At six joints of a small walking robot, a bracket's cheek must stand 2 mm off the servo horn that drives it, to clear the parts beside the horn; 300 spacers a year. The horn's face is the datum: it is 22 mm across, with a central recess 6.5 mm wide and 1 mm deep and four M2 threads on a 16 mm circle, and the 1.5 mm cheek has matching holes. The cheek is slid across sideways into place before its screws go in, and the joint passes up to 1.67 N m.

Loose washers would fall out as the cheek slides across, and four small ones would give it little to sit on. One full disc, bonded to the horn beforehand, solves both.

It is turned from 6061-T6 bar, 22 mm in diameter and 2 mm thick. A spigot 6.4 mm across and 0.8 mm long centres it in the horn's recess without touching the bottom, so the disc seats flat. The outer edge has a 0.5 mm chamfer that leads the cheek over it.

The four 2.3 mm holes are drilled in a jig, and two of the horn's screws line them up while the adhesive sets. At 8 mm radius the torque comes to 1.67 / (4 x 0.008) = 52 N a screw. The clamped faces share that load, and metal doesn't creep under the screws as a plastic disc would.

The model, in build123d:

```python
"""Horn spacer. Bonded to the horn, on its spigot; the chamfer leads the fork's cheek over it. The horn's face is z = 0."""

import math
from build123d import *

M2_CLEAR = 2.3
HORN_D = 22.0
HORN_CIRCLE = 16.0
SPACER, SPACER_BORE, SPACER_EDGE = 2.0, 4.2, 0.5
SPIGOT_D, SPIGOT = 6.4, 0.8  # the spacer's pilot in the horn's 6.5 recess


class Outline(BaseSketchObject):
    """A polygon through corners (u, v), rounded where they are (u, v, radius)."""

    def __init__(self, *corners, mode=Mode.ADD):
        points, turns = [Vector(c[0], c[1]) for c in corners], []
        for k, (point, corner) in enumerate(zip(points, corners)):
            back, on = (points[k - 1] - point).normalized(), (points[(k + 1) % len(points)] - point).normalized()
            radius, half = (corner[2] if len(corner) > 2 else 0), math.acos(back.dot(on)) / 2
            land = radius / math.tan(half)
            turns.append((point + back * land, point + (back + on).normalized() * (radius / math.sin(half) - radius), point + on * land))
        super().__init__(face_through(turns), mode=mode)


def face_through(turns):
    """A face from its turns (start, middle, end), joined by straight lines."""
    edges = []
    for (start, middle, end), following in zip(turns, turns[1:] + turns[:1]):
        if (end - start).length > 1e-6:
            edges.append(Edge.make_three_point_arc(start, middle, end))
        if (following[0] - end).length > 1e-6:
            edges.append(Edge.make_line(end, following[0]))
    face = Face(Wire(edges))
    return face if face.normal_at().Z > 0 else -face


def horn_circle(u=0, v=0):
    return [(u + i * HORN_CIRCLE / 2, v + j * HORN_CIRCLE / 2) for i, j in ((1, 0), (0, 1), (-1, 0), (0, -1))]


bore, spigot, rim = SPACER_BORE / 2, SPIGOT_D / 2, HORN_D / 2
with BuildPart() as spacer:
    with BuildSketch(Plane.XZ):
        Outline((bore, -SPIGOT), (spigot, -SPIGOT), (spigot, 0), (rim, 0), (rim, SPACER - SPACER_EDGE), (rim - SPACER_EDGE, SPACER), (bore, SPACER))
    revolve(axis=Axis.Z)
    with Locations(*horn_circle()):
        Hole(M2_CLEAR / 2)

result = spacer.part
```
